A robot's forearm turns in a crossed-roller bearing, and this piece holds the bearing's outer ring in the elbow housing against a tilting moment of up to 600 N m, and closes the oil chamber behind it. Measured from the housing's front face, the 120 mm bore is 26 mm deep and the bearing's face lies 10 mm down, its outer ring being 102 mm inside; twelve M4 threads lie on a 129 mm circle, the housing's nose is 141 mm across, and the turning forearm begins 10 mm in front. A 90 × 110 × 8 mm lip seal runs on the forearm's 90 mm collar. Coolant splashes the outside; 1,500 a year.

It has to press on the outer ring only, and seal both ways. The spigot is 119.9 mm outside and 104 inside, so it clears the ring that turns. At 10.2 mm long it is 0.2 more than the depth, so the flange stands off the housing and the screws' force goes into the bearing.

An O-ring in the spigot closes the bore, and the 110 mm seat in front takes the lip seal at its full 8 mm. The flange is 140 mm across, within the housing's nose, and ends 2 mm short of the forearm. For that the M4 heads are sunk 4 mm, flush.

A moment of 600 N m adds 4 × 600 / (12 × 0.129) = 1.6 kN to the worst screw, well under the preload of an M4 of class 12.9. Aluminium is enough, and light on a moving elbow. It is turned from tube, drilled and painted.

The model, in FreeCAD:

```python
"""J4 nose ring.

J4 is the axis on which the forearm turns. It is z here, and points toward the forearm; the housing's front face lies at z = 178, DRUM_NOSE.
"""

import FreeCAD as App
import Part
from FreeCAD import Vector
from math import cos, radians, sin

RING_PLAY = 0.1
PINCH = 0.2  # how much longer the spigot is than the bearing's face lies deep: more than the bearing's width tolerance of 0.12
LEAD = 0.5
CLEARANCE = {3: 3.4, 4: 4.5, 5: 5.5, 6: 6.6, 8: 9, 10: 11}
COUNTERBORE = {3: 6.5, 4: 8, 5: 10, 6: 11, 8: 14, 10: 18}


def ring_of(count, circle, start, level):
    angles = [radians(start + 360 * k / count) for k in range(count)]
    return [Vector(circle / 2 * cos(a), circle / 2 * sin(a), level) for a in angles]


def spun(corners):
    """Revolves an outline of (radius, z) about the z axis."""
    points = [Vector(r, 0, z) for r, z in corners]
    return Part.Face(Part.makePolygon(points + points[:1])).revolve(Vector(0, 0, 0), Vector(0, 0, 1), 360)


def groove(root, start, width):
    return spun([(root / 2, start), (root / 2 + 5, start), (root / 2 + 5, start + width), (root / 2, start + width)])


DRUM_NOSE = 178
NOSE_RING_FACE = 186
J4_BEARING = (80, 120, 16)
J4_SHOULDER = 152
J4_CLAMP = J4_SHOULDER + J4_BEARING[2]
NOSE_SEAL = (90, 110, 8)

spigot = (J4_BEARING[1] - RING_PLAY) / 2
flange = 140 / 2
bore = 104 / 2
seat = NOSE_SEAL[1] / 2
flange_back = DRUM_NOSE + PINCH
seal_floor = NOSE_RING_FACE - NOSE_SEAL[2]

# The half section, with every outside corner chamfered.
NOSE_RING = [
    (bore + LEAD, J4_CLAMP),
    (spigot - LEAD, J4_CLAMP),
    (spigot, J4_CLAMP + LEAD),
    (spigot, flange_back),
    (flange - LEAD, flange_back),
    (flange, flange_back + LEAD),
    (flange, NOSE_RING_FACE - LEAD),
    (flange - LEAD, NOSE_RING_FACE),
    (seat + LEAD, NOSE_RING_FACE),
    (seat, NOSE_RING_FACE - LEAD),
    (seat, seal_floor),
    (bore + LEAD, seal_floor),
    (bore, seal_floor - LEAD),
    (bore, J4_CLAMP + LEAD),
]  # clamps the J4 bearing's outer ring
NOSE_RING_GROOVE = (117.7, J4_CLAMP + 3, 2)  # O-ring 118 x 1.5

ring = spun(NOSE_RING).cut(groove(*NOSE_RING_GROOVE))

# J4 bearing screws: clearance holes below counterbores
size, sink = 4, 4
drills = [Part.makeCylinder(CLEARANCE[size] / 2, NOSE_RING_FACE - DRUM_NOSE + 2, p)
          for p in ring_of(12, 129, 15, DRUM_NOSE - 1)]
sinks = [Part.makeCylinder(COUNTERBORE[size] / 2, sink + 1, p)
         for p in ring_of(12, 129, 15, NOSE_RING_FACE - sink)]
ring = ring.cut(drills).cut(sinks)

result = ring
Part.show(result)
```
